The battery lid of an outdoor robot is held down by hand knobs on its two sloping sides. Under each side a rail on the deck receives the knobs.

Datum: the deck's top edge, at the middle of the lid's length; distances run inward and up.

- Deck: flat; two M4 screws come up through it, 10 mm inward and 45 mm each side of the middle.
- Lid: 2 mm sheet, 220 mm long. Its inner face stands 10.5 mm above the deck's edge and rises inward at 50° to the deck.
- Knobs: two M6 studs 12 mm long, square to the lid, meeting its inner face 73 mm each side of the middle and 15.7 mm up.
- The knobs are tightened by hand, and often.
- Free room: 24 mm inward, as far as the washer of a deck screw that stands at the middle.
- Two per robot, 400 a year.

Sheet would be too thin for threads that are used at every battery change, so this is a solid strip of 6063, sawn to length and tapped.

The section is 22 mm wide and 28 mm high, with a 50° bevel that lies flat against the lid. The knobs therefore clamp the sheet onto metal and can't dent it. With 2 mm taken by the lid, 10 mm of each stud engages, 1.7 diameters, which is a sound length in aluminium. The threads are 12 mm deep and blind; their drilled ends stay about 4 mm above the deck.

At 180 mm long the rail reaches past both knobs and stays 20 mm inside each end of the lid. The two M4 threads in its foot are 9 mm deep and lie between the knobs, clear of their holes.

CAD program (build123d, mm):

```python
"""Lid rail. x runs along the lid from its middle, y outward from the robot's middle and z up from the ground; the deck's top edge, the brief's datum, lies at y = 190, z = 366."""

import math
from build123d import *

THIN = 2
DECK_T = 4
PITCH = {2: 0.4, 3: 0.5, 4: 0.7, 5: 0.8, 6: 1, 8: 1.25, 12: 1}  # ISO coarse; M12 is fine
HULL_Z1 = 362
DECK_Z = HULL_Z1 + DECK_T
LID_W = 162
LID_Z = 413
LID_SLOPE = 50
KNOB_X = 73
KNOB_Z = 383
LID_RAIL_L, LID_RAIL_HOLES = 90, [(s * 45, 180) for s in (-1, 1)]
DOWN = (0, 0, -1)


def sin(degrees):
    return math.sin(math.radians(degrees))


def cos(degrees):
    return math.cos(math.radians(degrees))


def tan(degrees):
    return math.tan(math.radians(degrees))


def facing(point, way, x=None):
    """A place on a face, whose z points out of it."""
    return Plane(origin=point, x_dir=x, z_dir=way).location


def broken(profile):
    """(diameter, z) points of a turned profile, in which a third number is a chamfer."""
    points = []
    for k, (d, z, *edge) in enumerate(profile):
        if not edge:
            points.append((d, z))
            continue
        for other in (profile[k - 1], profile[(k + 1) % len(profile)]):
            run = math.hypot((other[0] - d) / 2, other[1] - z)
            points.append((d + (other[0] - d) * edge[0] / run, z + (other[1] - z) * edge[0] / run))
    return points


def section(profile):
    """The half section of a turned piece, to revolve about z."""
    with BuildSketch(Plane.XZ) as half:
        Polygon(*[(d / 2, z) for d, z in broken(profile)], align=None)
    return half.sketch


def cut_at(places, profile):
    tool = Solid.revolve(section(profile).face(), 360, Axis.Z)
    add([at * tool for at in places], mode=Mode.SUBTRACT)


def tap(places, m, depth):
    """Blind threads, over three more pitches of tapping drill and its point."""
    core, deep = m - PITCH[m], depth + 3 * PITCH[m]
    cut_at(places, [(0, 0.5), (m, 0.5), (m, -depth), (core, -depth), (core, -deep), (0, -deep - 0.3 * core)])


KNOBS = [facing((s * KNOB_X, LID_W + (LID_Z - KNOB_Z) / tan(LID_SLOPE), KNOB_Z), (0, sin(LID_SLOPE), cos(LID_SLOPE)), (1, 0, 0)) for s in (-1, 1)]


def bevelled(inner, outer, high, slope, reach):
    """A strip on the deck whose bevel lies under a sloping sheet; reach is where that sheet's underside meets the deck."""
    return [(inner, DECK_Z), (outer, DECK_Z), (outer, DECK_Z + (reach - outer) * tan(slope)), (reach - high / tan(slope), DECK_Z + high), (inner, DECK_Z + high)]


LID_RAIL = bevelled(168, 190, 28, LID_SLOPE, LID_W + (LID_Z - DECK_Z) / tan(LID_SLOPE) - THIN / sin(LID_SLOPE))

with BuildPart() as rail:
    with BuildSketch(Plane.YZ):
        Polygon(*LID_RAIL, align=None)
    extrude(amount=LID_RAIL_L, both=True)
    tap([at * Pos(0, 0, -THIN) for at in KNOBS], 6, 12)
    tap([facing((x, y, DECK_Z), DOWN) for x, y in LID_RAIL_HOLES], 4, 9)

result = rail.part
```
